Design the rear end of a servo motor, 1,200 a year. The datum is its joint with the housing, rearwards positive. The housing has a 44 mm bore, a 50 mm square outline with corners at 61, and M3 threads on a 51 circle at 45°; an O-ring of 41.5 x 1.5 seals it.

A 22 x 7 bearing floats from 2 to 9, pushed forwards with 60 N by wave washers that need 1.3 behind it. It carries 16 N. A resolver, 36.8 across, lies from 16 to 32, turnable for setting; three 5.8 mm clamps with M2 screws hold it on a 41 circle. An 11.5 mm sleeve turns between the two.

Two connectors with 22 x 26 bases and M2.5 screws at 17.2 x 19.8 stand on top, 28 apart, centred at 29.5. Eight leads up to 1.2 thick come from the front and six from the resolver. An earth tag takes an M3 screw. A cover with a 39.9 spigot, 2 long, closes the back by M2.5 screws on a 49 circle, 33.5° from the vertical; the spigot seats on metal and leaves 0.8 for the gasket.

The connector bases set the length: 26 mm centred at 29.5 ends at 42.5, so the shield ends there too. Their seat is 29.5 above the axis. The outline is constant enough to extrude in 6063; I slice it, turn it from both ends and mill the rest.

From the front come the 43.96 spigot and the bearing's 22.02 seat. A 2.8 mm web takes the washers' push, and its 17 mm bore clears the sleeve. From the rear comes the resolver's 36.84 seat. A groove under the clamp screws gives each clamp a ledge on the shield and leaves its other edge to press on the resolver.

Leads pass a crescent 5 wide, with 2.5 of wall between it and the bearing seat. A wider crescent leaves 4.6 above the resolver. Two 10 mm holes rise to the connectors, set 3.5 inboard of their centres so that they open further into the crescent.

CAD program (CadQuery, mm):

```python
"""Rear shield."""

import math
import cadquery as cq

LEAD_IN = 0.3  # chamfer at the mouth of a seat
SPIGOT_PLAY = 0.04  # on the diameter, off the spigot
CLEARANCE = {2: 2.2, 2.5: 2.9, 3: 3.4}  # holes for M2, M2.5 and M3
COUNTERBORE = {2.5: 5, 3: 6}
PITCH = {2: 0.4, 2.5: 0.45, 3: 0.5, 4: 0.7, 6: 1}
DRILL_POINT = 140
ORING_DEPTH = 1.2
ORING_WIDTH = 2
ORING_FROM_FACE = 1.5
FLANGE_T = 7
SCREW_PCD = 51
BODY = 50
FLARE_D = 61
HOUSING_L = 131
REAR_REGISTER_D = 44
REAR_AT = FLANGE_T + HOUSING_L
REAR_L, REAR_SPIGOT_L = 42.5, 5
SEAT_FROM, SEAT_HEIGHT = 16.5, 29.5  # the connectors' seat
WIRE_ROOM_D, WIRE_ROOM_FLOOR = 38, 1
REAR_BEARING = (8, 22, 7)  # 608
REAR_BEARING_FROM, FLOAT_PLAY = 2, 0.02  # tolerance G7, in which the outer ring slides
WAVE_T = 0.3
WAVE_HIGH = 1.2
WAVES, WAVE_SQUEEZE = 2, 0.2
WAVE_FROM = REAR_BEARING_FROM + REAR_BEARING[2]
WEB_BORE, WEB_T = 17, 2.8
RESOLVER_D, RESOLVER_L, RESOLVER_FROM = 36.8, 16, 16  # size 15
RESOLVER_PLAY = 0.04
RESOLVER_RELIEF_D, CAVITY_D = 33, 38
CLAMP_PCD, CLAMP_POCKET_D, CLAMP_THREAD_L = 41, 6, 5.5
CLAMP_FROM = RESOLVER_FROM + RESOLVER_L
CLAMP_RELIEF_D, CLAMP_RELIEF_W, CLAMP_RELIEF_FROM = 45, 1.5, CLAMP_FROM - 0.5  # a groove under the screws: each clamp bridges it, heel on the shield, toe on the resolver
CHANNEL_R, CHANNEL_W, CHANNEL_ARC, CHANNEL_FROM = 19, 8, 46, 4  # crescent over the resolver
WINDOW_R, WINDOW_W, WINDOW_ARC = 16, 5, 56  # crescent over the bearing's seat, as deep as the web's front
RISER_HOLE_D, RISER_HOLE_X, RISER_HOLE_FLOOR = 10, 10.5, 13  # up to each connector
REAR_SCREW_SINK = 4.5
EARTH_R, EARTH_THREAD_L = 15.5, 6.5
SMALL_THREAD_L = 4.8  # for the M2.5 screws
COVER_REGISTER_D = 40
COVER_SPIGOT_L = 2
COVER_PCD = 49
COVER_SCREW_ANGLE = 33.5
GASKET_SQUEEZED = 0.8
CONNECTOR_SPACING, CONNECTOR_AT = 28, 167.5
BASE_HOLES = (17.2, 19.8)


def polar(radius, angle):
    return radius * math.cos(math.radians(angle)), radius * math.sin(math.radians(angle))


def four_holes(circle, angle):
    """Four places on a circle, the angle each side of the vertical."""
    return [polar(circle / 2, middle + side * angle) for middle in (90, 270) for side in (-1, 1)]


def three_holes(circle, first):
    return [polar(circle / 2, first + 120 * k) for k in range(3)]


REAR_SCREWS = four_holes(SCREW_PCD, 45)
COVER_SCREWS = four_holes(COVER_PCD, COVER_SCREW_ANGLE)
CLAMP_SCREWS = three_holes(CLAMP_PCD, 30)
BASE_SCREWS = [(i * BASE_HOLES[0] / 2, j * BASE_HOLES[1] / 2) for i in (-1, 1) for j in (-1, 1)]
SEAT_SCREWS = [(side * CONNECTOR_SPACING / 2 + x, CONNECTOR_AT - REAR_AT + y) for side in (-1, 1) for x, y in BASE_SCREWS]  # (x, z) in the rear shield


def chamfered(corners):
    """The points (diameter, z) of a turned outline; a third number breaks that corner."""
    points = []
    for k, (d, z, *size) in enumerate(corners):
        if not size:
            points.append((d, z))
            continue
        for other in (corners[k - 1], corners[(k + 1) % len(corners)]):
            share = size[0] / math.hypot((other[0] - d) / 2, other[1] - z)
            points.append((d + (other[0] - d) * share, z + (other[1] - z) * share))
    return points


def turned(corners):
    """A turned outline, revolved about z."""
    outline = [(d / 2, z) for d, z in chamfered(corners)]
    return cq.Workplane("XZ").polyline(outline).close().revolve(360, (0, 0, 0), (0, 1, 0))


def ring(outside, bore, start, end):
    return turned([(bore, start), (outside, start), (outside, end), (bore, end)])


def tap_drill_depth(size, length):
    return length + 2 * PITCH[size]


def tapped_hole(size, length):
    """A blind tapped hole that goes in along -z, with its tap drill's end."""
    core, depth = size - PITCH[size], tap_drill_depth(size, length)
    point = core / 2 / math.tan(math.radians(DRILL_POINT / 2))
    return turned([(0, 0), (size, 0), (size, -length), (core, -length), (core, -depth), (0, -depth - point)])


def tapped_holes(plane, places, size, length):
    """Blind tapped holes, to be cut; the plane's z points out of the metal."""
    hole = tapped_hole(size, length).val()
    return cq.Workplane(plane).pushPoints(places).eachpoint(lambda loc: hole.moved(loc), True)


def facing_front(z):
    """A plane at z that looks toward the shaft end, with y up."""
    return cq.Plane((0, 0, z), (-1, 0, 0), (0, 0, -1))


def crescent(radius, width, arc, start, length):
    inner, outer = radius - width / 2, radius + width / 2
    first, last = 90 - arc / 2, 90 + arc / 2
    return (
        cq.Workplane("XY", origin=(0, 0, start))
        .moveTo(*polar(outer, first))
        .threePointArc(polar(outer, 90), polar(outer, last))
        .tangentArcPoint(polar(inner, last), relative=False)
        .threePointArc(polar(inner, 90), polar(inner, first))
        .tangentArcPoint(polar(outer, first), relative=False)
        .close()
        .extrude(length)
    )


REAR_SPIGOT_D = REAR_REGISTER_D - SPIGOT_PLAY
REAR_GROOVE_D = REAR_REGISTER_D - 2 * ORING_DEPTH
REAR_SEAT_D, RESOLVER_SEAT_D = REAR_BEARING[1] + FLOAT_PLAY, RESOLVER_D + RESOLVER_PLAY
WEB_FROM = WAVE_FROM + WAVE_HIGH + (WAVES - 1) * WAVE_T - WAVE_SQUEEZE
COVER_STOP = REAR_L + GASKET_SQUEEZED - COVER_SPIGOT_L
REAR_GROOVE_TO = -ORING_FROM_FACE
REAR_SHIELD_FRONT_BORE = [(WIRE_ROOM_D, -REAR_SPIGOT_L, 0.5), (WIRE_ROOM_D, WIRE_ROOM_FLOOR), (REAR_SEAT_D, WIRE_ROOM_FLOOR, 0.5), (REAR_SEAT_D, WEB_FROM), (WEB_BORE, WEB_FROM)]
REAR_SHIELD_REAR_BORE = [(COVER_REGISTER_D, REAR_L, LEAD_IN), (COVER_REGISTER_D, COVER_STOP), (CAVITY_D, COVER_STOP), (CAVITY_D, CLAMP_RELIEF_FROM),
                         (RESOLVER_SEAT_D, CLAMP_RELIEF_FROM, LEAD_IN), (RESOLVER_SEAT_D, RESOLVER_FROM),
                         (RESOLVER_RELIEF_D, RESOLVER_FROM), (RESOLVER_RELIEF_D, WEB_FROM + WEB_T), (WEB_BORE, WEB_FROM + WEB_T)]

seat = cq.Plane((0, SEAT_HEIGHT, 0), (-1, 0, 0), (0, 1, 0))
rear = cq.Plane.XY(origin=(0, 0, REAR_L))

shield = (
    cq.Workplane("XY")
    .circle(FLARE_D / 2)
    .extrude(REAR_L)
    .intersect(cq.Workplane("XY").rect(BODY, BODY).extrude(REAR_L))
    .union(
        cq.Workplane("XY", origin=(0, 0, SEAT_FROM))
        .box(BODY, SEAT_HEIGHT, REAR_L - SEAT_FROM, centered=(True, False, False))
    )
    .union(turned([(0, 0), (REAR_SPIGOT_D, 0), (REAR_SPIGOT_D, -REAR_SPIGOT_L, 0.5), (0, -REAR_SPIGOT_L)]))
    .cut(ring(REAR_REGISTER_D, REAR_GROOVE_D, REAR_GROOVE_TO - ORING_WIDTH, REAR_GROOVE_TO))
    .cut(turned([(0, -REAR_SPIGOT_L), (WIRE_ROOM_D + 2, -REAR_SPIGOT_L), *REAR_SHIELD_FRONT_BORE,
                 *REAR_SHIELD_REAR_BORE[::-1], (COVER_REGISTER_D + 2, REAR_L), (0, REAR_L)]))
    .cut(ring(CLAMP_RELIEF_D, RESOLVER_D, CLAMP_RELIEF_FROM, CLAMP_RELIEF_FROM + CLAMP_RELIEF_W))
    .cut(crescent(CHANNEL_R, CHANNEL_W, CHANNEL_ARC, CHANNEL_FROM, REAR_L))
    .cut(crescent(WINDOW_R, WINDOW_W, WINDOW_ARC, 0, WEB_FROM))
)

shield = (
    shield.copyWorkplane(cq.Workplane(rear))
    .pushPoints(REAR_SCREWS)
    .cboreHole(CLEARANCE[3], COUNTERBORE[3], REAR_SCREW_SINK, REAR_L)
    .copyWorkplane(cq.Workplane(rear))
    .pushPoints(CLAMP_SCREWS)
    .hole(CLAMP_POCKET_D, REAR_L - CLAMP_FROM)
    .copyWorkplane(cq.Workplane(seat))
    .pushPoints([(side * RISER_HOLE_X, CONNECTOR_AT - REAR_AT) for side in (-1, 1)])
    .hole(RISER_HOLE_D, SEAT_HEIGHT - RISER_HOLE_FLOOR)
)

shield = (
    shield.cut(tapped_holes(seat, SEAT_SCREWS, 2.5, SMALL_THREAD_L))
    .cut(tapped_holes(rear, COVER_SCREWS, 2.5, SMALL_THREAD_L))
    .cut(tapped_holes(cq.Plane.XY(origin=(0, 0, CLAMP_FROM)), CLAMP_SCREWS, 2, CLAMP_THREAD_L))
    .cut(tapped_holes(facing_front(WIRE_ROOM_FLOOR), [(EARTH_R, 0)], 3, EARTH_THREAD_L))
)

result = shield
```
